For repeat work, a press ram must halt at the same depth each time. This part is fixed on the ram above the press's head and carries the stop.

- Ram: 31.75 mm square, blackened steel, with teeth on its back face. The other three faces are plain.
- The head's top reaches about 38 mm to each side of the ram's axis, sloping down by 1 degree.
- An upright M10 x 50 screw with a lock nut makes the fine setting and lands there.
- Rough setting: anywhere along the ram, by hand key, from the front.
- Stop load: 5 kN, repeated, without slipping.
- The part must not tilt on the ram under the offset load.
- Needed: 3,000 a year, for an oily shop.

The stop screw stands 30 mm from the ram's axis, where its whole tip is over the head's top. At 5 kN this offset tries to tilt the collar with 150 N m. The opening is therefore close across the ram's sides, 31.85 mm for 31.75, and the collar is 19 mm thick.

Two M10 set screws, 18 mm apart, clamp from the front. At 30 N m each presses with about 15 kN, and friction at the screws and the opposite wall holds 2 × 2 × 15 kN × 0.13 = 7.8 kN. Slip has to be checked by test.

The body is an 85 mm disc, so M10 x 25 screws end about level with its rim. It is turned from free-cutting 11SMnPb30, and the opening is milled. Since a cutter can't leave sharp corners, 9 mm holes relieve them. Blackening protects it.

The part in CadQuery (millimetres):

```python
"""Stop collar."""

import cadquery as cq

CHAMFER = 1
STOP_D = 85
STOP_T = 19
CLAMP_D = 10
CLAMP_PITCH = 18
STOP_SCREW_D = 10
STOP_SCREW_Y = -30
OPENING = (32, 31.85)
CORNER_D = 9

opening = cq.Workplane("XY").box(*OPENING, STOP_T, centered=(True, True, False))

clamp_holes = (
    cq.Workplane("YZ")
    .pushPoints([(CLAMP_PITCH / 2, STOP_T / 2), (-CLAMP_PITCH / 2, STOP_T / 2)])
    .circle(CLAMP_D / 2)
    .extrude(-STOP_D)
)

collar = (
    cq.Workplane("XY")
    .circle(STOP_D / 2)
    .extrude(STOP_T)
    .edges("%CIRCLE")
    .chamfer(CHAMFER)
    .cut(opening)
    .rarray(*OPENING, 2, 2)
    .circle(CORNER_D / 2)
    .cutBlind(STOP_T)
    .pushPoints([(0, STOP_SCREW_Y)])
    .circle(STOP_SCREW_D / 2)
    .cutBlind(STOP_T)
    .cut(clamp_holes)
)

result = collar
```
